At the back of a servo motor an encoder and its looped wires need a dust-tight cover that comes off for service, 3,000 a year. From the motor's rear face, the cover fits over a spigot 47 mm across and 5.5 mm high with an O-ring, and is held by four M3 screws at 29.5 mm radius on the diagonals. Inside, a coupling 46 mm across sits at 5.5 mm, the 35 mm encoder reaches to 36 mm and the wire loop to 46 mm. A 5.8 mm cable leaves sideways at 11.5 mm through a grommet made for a 9.5 mm hole; a pull on the cable ends against the wall there. Other screw heads, 7 mm across, stand on the same face at ±34.5, ±20 mm.

A deep cup with a flange comes out of a die-casting tool almost finished, so I use A380 and machine only the seat, the flange's face and the holes.

The cup is 51 mm across and 50 mm long, with a 2.5 mm end that leaves 1.5 mm over the wire loop. The outside has 0.75° of draft and the core 1.2°, so the side wall stays between 1.9 and 2.7 mm. The 47 mm seat is bored 11.5 mm deep, well past the spigot, and so clears the coupling too. A 30° lead-in at the mouth keeps the O-ring from being cut.

The flange is 66 mm across and 3 mm thick. That gives the M3 heads a full seat and stays 3 mm clear of the neighbouring screw heads. The cable hole is a plain 9.5 mm bore through one side.

The part in CadQuery (millimetres):

```python
"""Encoder cover."""

import math
import cadquery as cq

CAST_STOCK = 0.6
LEAD_IN = 0.5
CLEAR = {2: 2.4, 2.5: 2.9, 3: 3.4, 4: 4.5, 6: 6.6}
FLANGE = 80
FRAME_Y = 11
FRAME_L = 77
REAR_Y = FRAME_Y + FRAME_L
REAR_T = 4.5
COVER_SEAT_D = 47
COVER_Y = REAR_Y + REAR_T
COVER_D, COVER_L, COVER_EDGE, COVER_DRAFT = 51, 50, 1.5, 0.75
COVER_FLANGE_D, COVER_FLANGE_T, COVER_SCREW_R, COVER_END, COVER_SEAT_L, COVER_CORE_D, COVER_CORE_DRAFT = 66, 3, 29.5, 2.5, 11.5, 46.4, 1.2
GROMMET_Y = 104
GROMMET_HOLE_D = 9.5


def tan(angle):
    return math.tan(math.radians(angle))


def polar(r, angle):
    return r * math.cos(math.radians(angle)), r * math.sin(math.radians(angle))


DIAGONALS = (45, 135, 225, 315)
COVER_HOLES = [polar(COVER_SCREW_R, a) for a in DIAGONALS]


def turned(points):
    """A solid turned about Z from (radius, z) points."""
    return cq.Workplane("XZ").polyline(points).close().revolve(360, (0, 0, 0), (0, 1, 0))


def cover_casting():
    s, r, core, roof = CAST_STOCK, COVER_D / 2, COVER_CORE_D / 2, COVER_L - COVER_END
    return (
        turned([
            (core, -s),
            (COVER_FLANGE_D / 2, -s),
            (COVER_FLANGE_D / 2 - 0.2, COVER_FLANGE_T),
            (r, COVER_FLANGE_T),
            (r - (COVER_L - COVER_FLANGE_T) * tan(COVER_DRAFT), COVER_L),
            (0, COVER_L),
            (0, roof),
            (core - (roof + s) * tan(COVER_CORE_DRAFT), roof),
        ])
        .edges("%CIRCLE")
        .filter(lambda e: e.Center().z > roof - 1)
        .fillet(COVER_EDGE)
        .edges("%CIRCLE")
        .filter(lambda e: abs(e.Center().z - COVER_FLANGE_T) < 0.01 and e.radius() < r + 0.1)
        .fillet(0.8)
    )


COVER_SEAT = [(COVER_SEAT_D / 2 + LEAD_IN, 0), (COVER_SEAT_D / 2, LEAD_IN / tan(30)), (COVER_SEAT_D / 2, COVER_SEAT_L), (COVER_SEAT_D / 2 - 1, COVER_SEAT_L + 2)]

casting = cover_casting()
seat = turned([(0, -1), (FLANGE, -1), (FLANGE, 0), *COVER_SEAT, (0, COVER_SEAT[-1][1])])
screw_holes = cq.Workplane("XY").pushPoints(COVER_HOLES).circle(CLEAR[3] / 2).extrude(COVER_FLANGE_T)
grommet_hole = cq.Workplane("YZ").center(0, GROMMET_Y - COVER_Y).circle(GROMMET_HOLE_D / 2).extrude(COVER_D)

cover = casting.cut(seat).cut(screw_holes).cut(grommet_hole)

result = cover
```
